Please design the screw that drives a gripper's nut. Datum: the underside of its thrust bearing, z up.

- Bearing: 6 mm bore, 9 mm wide, inner ring 9 mm outside. It takes thrust both ways.
- Nut: bronze, 14.2 mm high, its thread cut to suit yours. It travels 23.7 mm, and its top comes up to z = −1.5, with a well 10 mm wide and 1 mm deep.
- Drive from below: a 4 mm hexagon socket with its mouth at z = −40.2 and the motor shaft's end at z = −47. The motor gives 0.55 N m.
- Above: an 11 mm hole in a cover whose top is at z = 11.

The thrust is 680 N rated and 800 N at peak. The nut must stay put under load without current. A 2 mm hexagon key from above must raise it when turned anticlockwise. The screw goes in from above, through the nut, with its bearing already on. 500 a year.

Holding without current settles the thread. A Tr6 × 1 has a lead angle of 3.3° and locks while friction is above 0.056. At friction 0.15 the peak asks 800 N × 2.75 mm × tan 12.1° = 0.47 N m, inside the motor's 0.55. A left-hand thread makes the key raise the nut anticlockwise.

Since the screw enters through the nut, everything below the thread must pass its bore. The hexagon is 3.94 mm across flats and 4.55 across corners, within the 4.7 mm root. In that root the peak thrust gives 46 MPa.

A collar, 8.5 mm across and 1.5 mm thick, bears on the inner ring only, and the nut's well clears it at the top of travel. Above the 6 mm seat a fine thread takes a round nut that clamps the ring. The end has a socket 2.5 mm deep for the key.

The screw is 57 mm long, turned and threaded from 42CrMo4 with the tailstock's support. The bearing seat is then ground between centres. With a plain hexagon's end and a bare socket, neither tailstock nor grinder could hold the screw true. So the hexagon's end has a 60° centre hole, drilled 1 mm and 2.1 mm wide at its mouth, and the socket a 60° countersink 2.8 mm wide. That leaves the centre an unbroken ring outside the socket's 2.4 mm corners, and the key 1.9 mm of full hexagon.

CAD program (CadQuery, mm):

```python
"""Lead screw, built upward from the hexagon's end at z = 0. The bearing's underside, the brief's datum, lies at z = 46."""

import math
import cadquery as cq

LEAD_IN = 0.3
SCREW_D = 6
LEAD = 1
SCREW_ROOT_D = 4.7
FLANK, THREAD_PLAY = 15, 0.06
THREAD_PITCH_D, THREAD_FLOOR_D = SCREW_D - LEAD / 2, SCREW_ROOT_D + 0.02
THRUST = (6, 17, 9, 9, 14.6)  # double-row angular contact bearing 30/6-2RS: bore, outside, width, inner ring, seals
THRUST_Z = 34
SHIM_Z = THRUST_Z + THRUST[2]
LOCK_NUT_T = 2
SCREW_Z = -12  # the screw's lower end; like THRUST_Z and SHIM_Z it counts from a level 34 below the bearing's underside
SCREW_L = SHIM_Z + LOCK_NUT_T - SCREW_Z
HEX_AF, HEX_L, HEX_PLAY, HEX_LEAD_IN = 4, 7, 0.06, 0.5
THREAD_TO = 42.5
COLLAR_D, COLLAR_T = 8.5, 1.5
RELIEF_D, RELIEF_W, FINE_THREAD_L = 5.3, 0.8, 2.5  # under the lock nut's thread
KEY_AF, KEY_PLAY, KEY_DEEP, KEY_DRILL = 2, 0.06, 2.5, 4  # manual release
KEY_MOUTH_D = 2.8  # the upper centre bears here, outside the socket's corners
CENTRE_D, CENTRE_MOUTH_D, CENTRE_DEEP = 1, 2.1, 1.9  # centre hole in the hexagon's end
CENTRE_ANGLE = 60  # of the mouths, in which a centre of the lathe or grinder bears


def across_corners(across_flats):
    """Of a hexagon."""
    return across_flats / math.cos(math.radians(30))


def groove_width(d, inward):
    """Of the trapezoidal thread at a diameter: half a lead at the pitch diameter, and the play more in the nut."""
    widening = (d - THREAD_PITCH_D) * math.tan(math.radians(FLANK))
    return LEAD / 2 + (THREAD_PLAY - widening if inward else widening)


def thread_turn(inner_d, outer_d, inward):
    """One left-hand turn of the thread's groove."""
    edge = [(d / 2, groove_width(d, inward) / 2) for d in (inner_d, outer_d)]
    helix = cq.Wire.makeHelix(LEAD, LEAD, THREAD_PITCH_D / 2, lefthand=True)
    return (
        cq.Workplane("XZ")
        .polyline([(r, -h) for r, h in edge] + edge[::-1])
        .close()
        .sweep(helix, isFrenet=True)
    )


def lead_screw_profile():
    """Radius and height, from the hexagon's end up to the top."""
    seat_z, relief_z, end = THRUST_Z - SCREW_Z, SCREW_L - FINE_THREAD_L, SCREW_L
    root, crest, seat, relief = SCREW_ROOT_D / 2, SCREW_D / 2, THRUST[0] / 2, RELIEF_D / 2
    return [(root - HEX_LEAD_IN, 0), (root, HEX_LEAD_IN), (root, HEX_L), (crest, HEX_L + crest - root), (crest, THREAD_TO), (root, THREAD_TO),
            (root, seat_z - COLLAR_T), (COLLAR_D / 2, seat_z - COLLAR_T), (COLLAR_D / 2, seat_z), (seat, seat_z),
            (seat, relief_z - RELIEF_W), (relief, relief_z - RELIEF_W), (relief, relief_z), (seat, relief_z), (seat, end - LEAD_IN), (seat - LEAD_IN, end)]


groove = thread_turn(THREAD_FLOOR_D, SCREW_D + 0.2, inward=False)
around_hexagon = (
    cq.Workplane("XY")
    .circle(SCREW_D)
    .polygon(6, across_corners(HEX_AF - HEX_PLAY))
    .extrude(HEX_L)
)
screw = (
    cq.Workplane("XZ")
    .polyline([(0, 0), *lead_screw_profile(), (0, SCREW_L)])
    .close()
    .revolve(360, (0, 0, 0), (0, 1, 0))
    .cut(around_hexagon)
    .faces("<Z").workplane()
    .cskHole(CENTRE_D, CENTRE_MOUTH_D, CENTRE_ANGLE, CENTRE_DEEP)
    .faces(">Z").workplane()
    .cskHole(KEY_AF, KEY_MOUTH_D, CENTRE_ANGLE, KEY_DRILL)
    .faces(">Z").workplane()
    .polygon(6, across_corners(KEY_AF + KEY_PLAY))
    .cutBlind(-KEY_DEEP)
)
for k in range(math.floor(HEX_L / LEAD) - 1, math.ceil(THREAD_TO / LEAD)):
    screw = screw.cut(groove.translate((0, 0, k * LEAD)))

result = screw
```
